Design the tail fin of a small bath fish: it drives the toy, and it is what children grab. It should look like a fish's tail, in its own colour, and have no hard edge. It goes on after the hull is closed, without glue.

From the fin's root, going aft, it fits over a plastic stem: a round neck, 3.4 across and 3.4 long, and an arrowhead 6 high and 1.8 thick, from 1.6 to 5.2, narrowing to the rear. The stem swings 15° to each side about a vertical axis 4.5 ahead of the root, up to five full beats a second. The drive gives only about 0.2 mN·m, with about 0.05 of that lost in drag and friction. The hull ends 2.8 ahead of the root, but its back fin, 1.8 thick, reaches to 0.5 ahead of the root at 11.4 above the stem's middle. You may go 28 mm aft and 42 high. 500,000 a year, in warm soapy water.

The weak drive sets the size. Each stroke is 30° in 0.1 s, or 105 rad/s², and the fin drags along about a cylinder of water of its own height and length. At 18.2 long and 22 high that takes about 0.15 mN·m, which just fits. At the full 28 mm it would be about 0.45.

I press it in silicone of 45 Shore A, in a mould that parts on the middle plane, and strip it off the slide that forms the pocket. The pocket is the stem's shape less 0.1 mm all round, so it grips by stretch and the arrowhead holds it. By that alone a firm pull takes it off, and that can't be allowed: at 18.2 by 22 by 5 the loose fin drops whole into the 31.7 mm cylinder for small parts, and a small child can choke on it. It has to stand a pull of 90 N. The arrowhead's shoulders bear on only 4.7 mm², which makes 19 MPa, and such silicone tears at about 8. So I also bond the fin to the stem, with a primer and cyanoacrylate meant for silicone; over some 60 mm² the pull is then 1.5 MPa. That goes against the brief's "without glue", but a push-on fit in this rubber won't hold 90 N, and even a fin of the full 28 by 42 would drop into the cylinder. I therefore ask the lead engineer to allow this bond; without it the fish must not be sold. Samples soaked in warm soapy water have yet to prove the bond.

The root is 14 high and 5 thick, which leaves 0.9 on each side of the neck there, and a round swelling covers the arrowhead. From there the blade thins to about 0.6, so its edge can trail. Nineteen raised rays fan out over 60° and give it the look of a fish's tail.

The part in build123d (millimetres):

```python
"""Tail fin."""

from functools import cache
from build123d import *

reach = 11  # from the parting to beyond the skin
stretch = 0.1  # a side, where a rubber piece is pushed in or pulled on
neck_d, neck_l, core_l, barb_h, barb_l, barb_t = 3.4, 1.6, 3.4, 6, 3.6, 1.8
fin_length = 18.2
FIN = [(0, 7, 2.5, 1.7), (1.7, 6.8, 2.35, 1.5), (3.5, 6.7, 2.1, 1.2), (5.2, 7.4, 1.8, 0.9), (7.2, 8.7, 1.3, 0.6), (9.2, 9.9, 0.85, 0.42),
       (11.2, 10.7, 0.55, 0.32), (13.2, 11, 0.4, 0.27), (16.2, 11, 0.32, 0.25), (19.2, 10.7, 0.3, 0.25)]
FIN_EDGE = [(11.5, 11.3), (14, 10.9), (16.3, 10), (17.6, 7.4), (fin_length, 0)]  # the upper half of the trailing edge
RAY = [(11, 0.55, 0.2), (21.5, 0.45, 0.42)]  # distance from the fan's centre, half thickness, half width
ray_count, ray_fan, ray_centre = 19, 60, -2
swell_x, swell_l, swell_r, swell_blend = 3.9, 3.6, 2.6, 4  # the round swelling over the insert: its middle, half length, radius and blend


def closed_spline(points):
    with BuildSketch() as outline:
        with BuildLine():
            Spline(*points)
            Line(points[-1], points[0])
        make_face()
    return outline.sketch.face()


def insert_stem(less=0):
    """The neck and arrowhead that stand in the fin, from its root at x = 0."""
    with BuildPart() as stem:
        with BuildSketch(Plane.YZ):
            Circle(neck_d / 2 - less)
        extrude(amount=core_l)
        fillet(stem.edges().sort_by(Axis.X)[-1], 1)
        with BuildSketch(Plane.XZ):
            root, tip = barb_h / 2 - less, barb_h / 5 - less
            Polygon((neck_l, -root), (neck_l + barb_l, -tip), (neck_l + barb_l, tip), (neck_l, root), align=None)
            fillet(vertices(), 0.4)
        extrude(amount=barb_t / 2 - less, both=True)
    return stem.part


@cache
def fin_outside():
    """A blade that thins from an oval root to its edge, with a swelling over the insert and a fan of raised rays."""
    with BuildPart() as fin:
        for x, height, half, edge in FIN:
            with BuildSketch(Plane.YZ.offset(x)):
                with BuildLine():
                    right, left = [ThreePointArc((s * edge, s * (edge - height)), (s * half, 0), (s * edge, s * (height - edge))) for s in (1, -1)]
                    TangentArc(right @ 1, left @ 0, tangent=right % 1)
                    TangentArc(left @ 1, right @ 0, tangent=left % 1)
                make_face()
        loft()
        fillet(fin.faces().sort_by(Axis.X)[0].edges(), 0.4)
        with BuildSketch(Plane.XZ):
            with Locations((swell_x, 0)):
                Ellipse(swell_l, swell_r)
            split(bisect_by=Plane.XZ)
        revolve(axis=Axis.X)
        fillet(fin.faces().filter_by(GeomType.REVOLUTION).edges(), swell_blend)
        with BuildPart(mode=Mode.PRIVATE) as ray:
            for x, thick, wide in RAY:
                with BuildSketch(Plane.YZ.offset(x)):
                    Ellipse(thick, wide)
            loft()
        with Locations(*[Location((ray_centre, 0, 0), (0, ray_fan * (k / (ray_count - 1) - 0.5), 0)) for k in range(ray_count)]):
            add(ray.part)
        with BuildSketch(Plane.XZ):
            add(closed_spline([*FIN_EDGE, *((x, -z) for x, z in FIN_EDGE[-2::-1])]))
            Rectangle(2 * FIN_EDGE[0][0], 2 * FIN_EDGE[0][1])
        extrude(amount=reach, both=True, mode=Mode.INTERSECT)
    return fin.part


with BuildPart() as fin:
    add(fin_outside())
    add(insert_stem(stretch), mode=Mode.SUBTRACT)  # the pocket grips by stretch, and is bonded to the stem for a pull of 90 N

result = fin.part
```
